On top of a servo motor, a housing must carry the power receptacle and leave room below it for four leads of 2.9 mm in loops, so that the receptacle can be lifted out for soldering. From the receptacle's axis, the motor's flat pad reaches about 37 mm forward, 25 rearward and 22.7 to each side, and has M3 threads at ±17.45 both ways; the receptacle has a 44.5 mm square flange with holes at the same places, and a barrel of 34.9 mm that reaches 9 below it, with solder cups to 15. The housing may be 35 mm high, must keep out coolant splashes and lead earth current from receptacle to motor through its own body, and is needed 3,000 times a year.

It has to be a conductor, thin-walled and hollow, so it is pressure die cast in A380 with walls and roof of about 3.6 mm. Both joint faces are milled and stay bare when the rest is painted, which makes the earth path.

- Four bosses take 3.4 mm holes right through, so the same long M3 screws clamp receptacle, box and motor together.
- Below, a metal rim 1.1 wide sits on the pad. Inside it, a recess 1.55 deep takes a 2 mm gasket, so the seal is squeezed and the metal still meets.
- On top, a 40.2 mm recess, also 1.55 deep, holds a 2 mm O-ring round the barrel.
- At 26.5 high, it leaves 11.5 mm under the solder cups. The loops lie mostly in the longer front part, under a sloping shoulder.
- The sides lean only 1 degree, so the top is still 44.6 wide for the 44.5 flange.

The model, in build123d:

```python
"""Connector box."""

import functools
from math import cos, radians, sin, tan
from build123d import *

FLANGE = 130  # servo flange 130: pilot 110 h7, four holes 9 on PCD 145 for M8 cap screws
AXIS_H = FLANGE / 2
STOCK = 0.6
ROOT_R = 1  # hollow corners of the die castings
PAD_H = 2.5
PAD_Y = AXIS_H + PAD_H
BOX_FRONT, BOX_REAR, BOX_W, BOX_H, BOX_R = -37.5, 25, 45.6, 26.5, 3.5  # from the receptacle's axis
BOX_SLOPE, BOX_SLOPE_H, BOX_WALL, BOX_ROOF, BOX_HOLE, BOX_BOSS = 5.5, 13, 3.6, 3.6, 35.8, 7.6
BOX_RIM = 1.1
BOX_STEP = 1.55
POWER_RING_SEAT = 40.2
POWER = dict(z=148, y=PAD_Y + BOX_H, flange=44.5, holes=34.9, hole=3.7, thread=38.1, height=23, barrel=34.9, below=9, pin=3.6, cup=6, tail=15, sunk=2.5)


def polar(r, angle):
    return r * cos(radians(angle)), r * sin(radians(angle))


def turned(point, angle):
    """A point of a sketch, turned about the axis."""
    c, s = polar(1, angle)
    return point[0] * c - point[1] * s, point[0] * s + point[1] * c


def pinwheel(point):
    return [turned(point, 90 * k) for k in range(4)]


def square(side):
    return pinwheel((side / 2, side / 2))


def lean(height, angle):
    return height * tan(radians(angle))


def outline(points, plane=Plane.XY):
    """A face from corners (u, v) or (u, v, radius)."""
    with BuildSketch() as sk:
        Polygon(*[p[:2] for p in points], align=None)
        for p in points:
            if len(p) == 3:
                fillet(sk.vertices().sort_by_distance((*p[:2], 0))[0], p[2])
    face = sk.face()
    return plane * (face if face.normal_at().Z > 0 else -face)


def facing(points, z, way=1):
    return [Plane((x, y, z), z_dir=(0, 0, way)) for x, y in points]


def corners(part, hollow=True):
    """The edges at which two faces meet in a hollow corner, or else in a ridge."""
    found, faces = [], [(face, face.edges()) for face in part.faces()]
    for edge in part.edges():
        normals = [face.normal_at(edge @ 0.5) for face, edges in faces if edge in edges]
        bend = normals[0] - normals[-1]
        if bend.length > 0.3 and part.is_inside(edge @ 0.5 + 0.02 * bend) == hollow:
            found.append(edge)
    return found


def box_corners(inset):
    front, rear, half, r = BOX_FRONT + inset, BOX_REAR - inset, BOX_W / 2 - inset, max(BOX_R - inset, 2.2)
    return [(front, -half, r), (rear, -half, r), (rear, half, r), (front, half, r)]


def box_side(inset, top):
    """The box from the side, with its sloping shoulder."""
    front, rear = BOX_FRONT + inset, BOX_REAR - inset
    knee = BOX_H - BOX_SLOPE_H - inset / 2
    return [(front - lean(1, 2.5), -STOCK - 1), (rear + lean(1, 2.5), -STOCK - 1), (rear - lean(top + STOCK, 2.5), top, 1), (front + BOX_SLOPE - lean(inset, 20), top, 2.5),
            (front + lean(knee + STOCK, 2.5), knee, 20)]


@functools.cache
def box_room():
    reach = BOX_BOSS / 2
    with BuildPart() as p:
        with BuildSketch(Plane.XY.offset(-STOCK)):
            Rectangle(-4 * BOX_FRONT, BOX_W - 2 * BOX_WALL)
        extrude(amount=BOX_H, taper=1.8)
        extrude(outline(box_side(BOX_WALL, BOX_H - BOX_ROOF), Plane.XZ), BOX_W, both=True, mode=Mode.INTERSECT)
        with BuildSketch(Plane.XY.offset(-STOCK)):
            for x, y in square(POWER["holes"]):
                with Locations((x + reach * (x > 0), y + reach * (1 if y > 0 else -1))):
                    RectangleRounded(BOX_BOSS * (1 + (x > 0)), 2 * BOX_BOSS, 2.5)
        extrude(amount=BOX_H, taper=-1.5, mode=Mode.SUBTRACT)
    return p.part


@functools.cache
def box_casting():
    top = BOX_H + STOCK
    with BuildPart() as p:
        extrude(outline(box_corners(0), Plane.XY.offset(-STOCK)), BOX_H + 2, taper=1)
        extrude(outline(box_side(0, top), Plane.XZ), BOX_W, both=True, mode=Mode.INTERSECT)
        add(box_room(), mode=Mode.SUBTRACT)
        fillet(corners(p.part), ROOT_R)
        extrude(outline(box_corners(BOX_RIM + STOCK), Plane.XY.offset(-STOCK)), BOX_STEP, taper=3, mode=Mode.SUBTRACT)
        with BuildSketch(Plane.XY.offset(top)):
            Circle(BOX_HOLE / 2)
        extrude(amount=-BOX_ROOF - STOCK, taper=3, mode=Mode.SUBTRACT)
    return p.part


with BuildPart() as p:
    add(box_casting())
    split(bisect_by=Plane.XY)
    split(bisect_by=Plane.XY.offset(BOX_H), keep=Keep.BOTTOM)
    extrude(outline(box_corners(BOX_RIM)), BOX_STEP, mode=Mode.SUBTRACT)
    with Locations((0, 0, BOX_H)):
        Hole(POWER_RING_SEAT / 2, BOX_STEP)
    with Locations(facing(square(POWER["holes"]), BOX_H)):
        Hole(3.4 / 2, BOX_H)

result = p.part
```
